Each gauge head has two of these conductors, which lead up to 50 mA out of the vacuum; that makes 4,000 a year.

Datum is the vacuum-side face of a plastic header, which is moulded round the pin. Behind the face the plastic is 19.5 mm deep, of which the first 4 mm is a wide disc. Next comes a circuit board 1 mm thick with a 1.75 mm hole, to be soldered.

Ahead of the face, a rubber seal with a 1.3 mm hole fills the first 3.9 mm, followed by a 2 mm ceramic disc with a 1.7 mm hole. Both are pushed on over the front end. A 0.8 mm nickel wire is then spot welded along the pin's side, between 12 mm and the tip; the tip may reach 16 mm.

Pins stand 1.6 mm off the axis of a 6 mm metal bore and need 0.5 mm clearance. A 9 bar fault pushes them outward. Bakes reach 100 °C.

Nickel 200 welds to the nickel wire, takes solder and is clean in vacuum. The pin is cold headed from 1.5 mm wire, which leaves 3 − 2.35 = 0.65 mm to the bore.

It runs 15 mm ahead of the datum, giving the weld 2.2 mm of straight side before the point. Behind, it runs 22 mm, so 1.5 mm stands out of the board for solder. The point tapers to 0.9 mm over 0.8 mm, so it enters the seal's 1.3 mm hole and opens it without cutting.

A collar, 2.3 mm across and 0.6 mm thick, sits near the middle of the 4 mm disc and locks the pin lengthwise in the plastic. At 9 bar the gas pushes with only 0.9 × 1.77 = 1.6 N. The collar stays under twice the wire diameter, so it can be headed easily. Being round, it doesn't stop the pin from turning, so the pin also needs a straight knurl, which is not drawn: 1.5 mm long, just behind the collar, and 1.6 mm across its crests.

The part in FreeCAD (millimetres):

```python
"""Feedthrough pin. The point opens the seal's hole; the collar and a knurl behind it, which is not drawn, anchor the pin in the plastic header."""

import FreeCAD as App
import Part
from FreeCAD import Vector

DISC_T = 4
FEED_D = 1.5
FEED_INSIDE = 15
FEED_OUTSIDE = 22
FEED_COLLAR_D, COLLAR_T, POINT_D, POINT_L = 2.3, 0.6, 0.9, 0.8

shaft = Part.makeCylinder(FEED_D / 2, FEED_OUTSIDE + FEED_INSIDE - POINT_L, Vector(0, 0, -FEED_OUTSIDE))
point = Part.makeCone(FEED_D / 2, POINT_D / 2, POINT_L, Vector(0, 0, FEED_INSIDE - POINT_L))
collar = Part.makeCylinder(FEED_COLLAR_D / 2, COLLAR_T, Vector(0, 0, -DISC_T / 2))
pin = shaft.multiFuse([point, collar]).removeSplitter()

result = pin
Part.show(result)
```
